- Holds a pool robot's pump up against saddles in the shell; two share the job.
- Datum: the pump's axis.
- The pump is a plain tube, 54 mm in diameter. At each strap 18 mm of its length is free between larger features.
- Fixing points: two bosses that face down, 35 mm either side of the axis, with their ends 22 mm above it. They take 2.9 mm thread-forming screws.
- Worst load: 200 N straight down on each strap when the boxed robot is dropped.
- Under chlorinated water in use.
- 40,000 a year; the pump must come out for repair.

The drop decides this part. A U under the tube carries 100 N in each leg, and the ear between leg and screw bends over 4.9 mm. With ears 10 mm wide and 2.5 mm thick that is 490 / 10.4 = 47 MPa, below the 60 MPa or so at which polycarbonate yields. At 2 mm it would be 74 MPa, so 2.5 mm stays. PC is also tough under shock, but not at a sharp notch, and the drop pulls hardest on the underside of each ear, where it meets its leg. A sharp corner there would raise the 47 MPa by half or more, to at least 70 MPa and past yield. Both corners therefore have a radius of 1.5 mm, which still clears a 5.5 mm screw head by nearly 0.8 mm.

The inside follows the tube at 27 mm radius, then the legs open by 1.5 degrees up to the ears. That lets the strap slip on from below and leave its core. The 10 mm width fits the 18 mm of free tube with room on both sides. Injection moulding forms the U, ears and screw holes in one shot without slides.

The part in CadQuery (millimetres):

```python
"""Pod strap. A stirrup under the pod, about the pod's axis; its ears are screwed to the shell."""

import math
import cadquery as cq

SIDES = (-1, 1)
FINE_DRAFT = 0.6  # degrees, on the strap's flat sides and the ears' ends
CLEAR_D = 3.3
PUMP_Z = 191
POD_R = 27
STRAP_X = 35
STRAP_Z = 213
STRAP_W = 10
STRAP_T = 2.5
EAR_ROOT_R = 1.5  # under each ear, where a drop pulls hardest


def sin(degrees):
    return math.sin(math.radians(degrees))


def cos(degrees):
    return math.cos(math.radians(degrees))


def tan(degrees):
    return math.tan(math.radians(degrees))


def pad(half_x, half_y, z0, z1, r, draft=FINE_DRAFT):
    """A block with round corners that has its size at z0 and narrows toward z1."""
    less = abs(z1 - z0) * tan(draft)
    full = cq.Sketch().rect(2 * half_x, 2 * half_y).vertices().fillet(r).reset()
    small = cq.Sketch().rect(2 * (half_x - less), 2 * (half_y - less)).vertices().fillet(r - less).reset()
    return (
        cq.Workplane("XY")
        .placeSketch(small.moved(cq.Location(cq.Vector(0, 0, z1))), full.moved(cq.Location(cq.Vector(0, 0, z0))))
        .loft(ruled=True)
    )


def trough(r):
    """A U about the pod's axis that opens a little up to the straps' ears."""
    top, splay = STRAP_Z - PUMP_Z, 1.5
    x, z = r * cos(splay), -r * sin(splay)
    wide = x + (top - z) * tan(splay)
    return (
        cq.Workplane("XZ")
        .moveTo(-x, z)
        .threePointArc((0, -r), (x, z))
        .lineTo(wide, top)
        .lineTo(-wide, top)
        .close()
        .extrude(10, both=True)
    )


top = STRAP_Z - PUMP_Z
ears = cq.Workplane("XY", origin=(0, 0, top)).rect(2 * (STRAP_X + 5), 20).extrude(-STRAP_T)
root_x = POD_R + STRAP_T + 1
ear_roots = cq.selectors.BoxSelector((-root_x, -1, top - STRAP_T - 0.5), (root_x, 1, top - STRAP_T + 0.5))

strap = (
    trough(POD_R + STRAP_T)
    .union(ears)
    .edges(ear_roots)
    .fillet(EAR_ROOT_R)
    .cut(trough(POD_R))
    .intersect(pad(STRAP_X + 4.5, STRAP_W / 2, top, -POD_R - 5, 3))
)
screws = (
    cq.Workplane("XY", origin=(0, 0, top))
    .pushPoints([(side * STRAP_X, 0) for side in SIDES])
    .circle(CLEAR_D / 2)
    .extrude(-4)
)

result = strap.cut(screws)
```
